- Catches wood chips and dust that fall inside a spindle moulder's cabinet. The operator lifts it out by hand through the front door's opening and empties it.
- Datum: cabinet floor, on the centreline, at the front wall's inner face; x right, y back.
- It rests loose on the flat floor.
- Chips slide off a roof plate that moves between 558 and 698 mm above. They leave over its left edge at x -130 and its front edge at y 154. A dam at x 90 stops them going further right, and a lip closes the back at y 343.
- Door opening: x -415 to 385, with a sill 58 mm above the floor.
- The spindle's end comes down to 126 mm above the floor.
- A cable loop hangs behind y 325.
- Load: only the chips. Dry, dusty, indoors.
- 1,200 a year.

Where the chips fall sets the plan, and the way out through the door sets the height.

- **440 x 260 mm below the hem, from x -330 to 110 and y 44 to 304.** That reaches 200 mm past the roof's left edge, 110 mm in front of it and 20 mm beyond the dam's left face. But the left edge is open back to the lip at y 343, so chips that leave over its last 39 mm fall on the floor behind the tray. The cable loop leaves no room for a tray that deep, so the roof's designer is asked to carry the lip, at its full height, round the corner and 60 mm forward along the left edge, to y 283. The edge is then open only from 21 mm inside the tray's back.
- **52 mm high over the rim.** Lifted over the 58 mm sill, the rim is at 110 mm, still under the spindle's end at 126. The tray holds about 438 x 258 x 49 mm, or 5.5 litres.
- **Rim hemmed outward.** The hem gives the hands a grip and stiffens the thin sides. It is round only on top: its cut edge looks down, 10 mm lower, just where the fingers lift, and would cut them if it stayed as the laser leaves it. So all edges of the blank are deburred and rounded to 0.3 mm before it is folded.
- **1 mm galvanised sheet, laser cut, rounded at its edges and folded.** The load is small, and the zinc is already on the sheet, so no coating follows. The rounded edges are bare steel, which does no harm in a dry cabinet.
- **Open corners.** The four sides fold up without welding. Some fine dust can pass there and is brushed off the floor.

The part in OpenSCAD (millimetres):

```openscad
// Chip tray. Origin: in the middle of its underside, which lies at x -110, y 174 from the brief's datum.

$fn = 96;

chip_tray = [440, 260, 50, 1];  // width, depth, height, sheet thickness
chip_tray_hem = 8;
eps = 0.01;

// A block standing on y = 0, a to each side, with its two bottom corners rounded.
module rounded_block(a, high, r) {
    hull() {
        for (s = [-1, 1])
            translate([s * (a - r), r]) circle(r);
        translate([-a, r]) square([2 * a, high - r]);
    }
}

// An open hem: the sheet turned over a gap of twice its thickness.
// All edges of the blank are rounded to 0.3 before it is folded; they are drawn square.
module open_hem(t, hem) {
    difference() {
        union() {
            circle(2 * t);
            translate([-2 * t, -hem]) square([4 * t, hem]);
        }
        circle(t);
        translate([-t, -hem - eps]) square([2 * t, hem + eps]);
    }
}

module folded(a, deep, t, hem) {
    difference() {
        rounded_block(a, deep, 2 * t);
        translate([0, t]) rounded_block(a - t, deep, t);
    }
    if (hem > 0)
        for (s = [-1, 1])
            translate([s * (a + t), deep]) open_hem(t, hem);
}

// Sheet with four sides folded up, the corners left open. Its rim may have an open hem, turned outward.
module tray(w, h, deep, t, hem = 0) {
    for (side = [[0, w, h], [90, h, w]]) {
        a = side[1] / 2;
        length = side[2] - 4 * t - 1;
        rotate([90, 0, side[0]])
            linear_extrude(height = length, center = true)
                folded(a, deep, t, hem);
    }
}

tray(chip_tray[0], chip_tray[1], chip_tray[2], chip_tray[3], chip_tray_hem);
```
